For the 24 V coil of a hydraulic valve we need 2,000 winding formers a year, each for 1190 turns of wire that is 0.35 mm thick over its enamel. The coil slides from the front into a steel housing bore, 31 mm across and 45.8 mm long, along whose axis an 18.96 mm tube is fitted later, and is then potted in epoxy; it works beside oil of up to 70 C and gives off 2.8 W for whole shifts. Both wire ends are soldered to AWG24 leads on the former, clear of the turns, and these leads leave through a 5 mm hole in the housing's top, centred 4 mm from the bore's rear wall, through which they are drawn ahead of the coil as it goes in.

Thin walls, slots and a channel in one insulating part call for injection moulding. PBT-GF30 stays stiff at the temperature of hot oil and coil.

The length is 45.5 mm and the cheeks are 30.4 mm across, which leaves 0.3 mm round them in the bore, or 0.7 mm at a flat on top. The 21.4 mm hub has a winding room 39.6 mm long. That takes 113 turns a layer, so 1190 turns need eleven layers, 3.85 mm deep, and stay below the cheeks' rims.

A partition near the rear cheek makes a 2.3 mm channel for the solder joints. The wire ends enter it through two opposite slots, flared by 12 degrees so that the mould's side slides pull out. A notch in the rear cheek, 3.4 mm wide at its root and 3.9 mm at the flat, lets the leads run ahead, since they would not pass through 0.7 mm.

The bore is 19.2 mm in the middle and widens to 19.7 at both ends: 0.6 degrees of draft for a core from each side. The hub's corners have 0.5 mm radii, and the flat, 0.4 mm deep, takes the gate.

The part in FreeCAD (millimetres):

```python
"""Bobbin. The wire's ends pass through the partition's slots into a channel, where they are soldered to the leads.
The leads run ahead through the rear cheek's notch while the coil slides into the housing.
z runs forward from the rear end, and y is up."""

from math import radians, tan

import FreeCAD as App
import Part
from FreeCAD import Vector

BOBBIN_L, BOBBIN_BORE, BOBBIN_HUB, BOBBIN_D, CHEEK_RIM, CHEEK_ROOT, BOBBIN_DRAFT = 45.5, 19.2, 21.4, 30.4, 1, 1.2, 0.6
GATE_FLAT = 0.4
CHANNEL_END = 3.5
WINDING_AT = 4.7
CHEEK_BLEND = 0.5
SLOT_W, SLOT_ROOT, SLOT_ANGLE, NOTCH_W, NOTCH_ROOT = 3.5, 22.5, 12, 5, 25


def turned(*corners):
    """Revolves a half section, given as (diameter, z)."""
    points = [Vector(d / 2, 0, z) for d, z in corners]
    half = Part.Face(Part.makePolygon(points + points[:1]))
    return half.revolve(Vector(0, 0, 0), Vector(0, 0, 1), 360)


def blend_hub(part):
    edges = [e for e in part.Edges if isinstance(e.Curve, Part.Circle) and abs(2 * e.Curve.Radius - BOBBIN_HUB) < 1e-3]
    return part.makeFillet(CHEEK_BLEND, edges)


def slots(width, root, z, height, *angles):
    """Flared slots that run out from the diameter root, and reach their full width only outside the cheeks."""
    start, length = root / 2, BOBBIN_D / 4
    root_w = width - 2 * length * tan(radians(SLOT_ANGLE / 2))
    points = [
        Vector(start, -root_w / 2, z),
        Vector(start + length, -width / 2, z),
        Vector(start + length, width / 2, z),
        Vector(start, root_w / 2, z),
    ]
    slot = Part.Face(Part.makePolygon(points + points[:1])).extrude(Vector(0, 0, height))
    return [slot.rotated(Vector(0, 0, 0), Vector(0, 0, 1), angle) for angle in angles]


mouth, lean = BOBBIN_BORE + BOBBIN_L * tan(radians(BOBBIN_DRAFT)), (CHEEK_ROOT - CHEEK_RIM) / 2
p = turned(
    (mouth, 0),
    (BOBBIN_D, 0),
    (BOBBIN_D, CHEEK_RIM),
    (BOBBIN_HUB, CHEEK_ROOT),
    (BOBBIN_HUB, CHANNEL_END),
    (BOBBIN_D, CHANNEL_END + lean),
    (BOBBIN_D, WINDING_AT - lean),
    (BOBBIN_HUB, WINDING_AT),
    (BOBBIN_HUB, BOBBIN_L - CHEEK_ROOT),
    (BOBBIN_D, BOBBIN_L - CHEEK_RIM),
    (BOBBIN_D, BOBBIN_L),
    (mouth, BOBBIN_L),
    (BOBBIN_BORE, BOBBIN_L / 2),
)
p = blend_hub(p)
p = p.cut(slots(SLOT_W, SLOT_ROOT, CHANNEL_END, WINDING_AT - CHANNEL_END, 0, 180))
p = p.cut(slots(NOTCH_W, NOTCH_ROOT, 0, CHEEK_ROOT, 90))
p = p.cut(Part.makeBox(BOBBIN_D, BOBBIN_D, BOBBIN_L, Vector(-BOBBIN_D / 2, BOBBIN_D / 2 - GATE_FLAT, 0)))

result = p
Part.show(result)
```
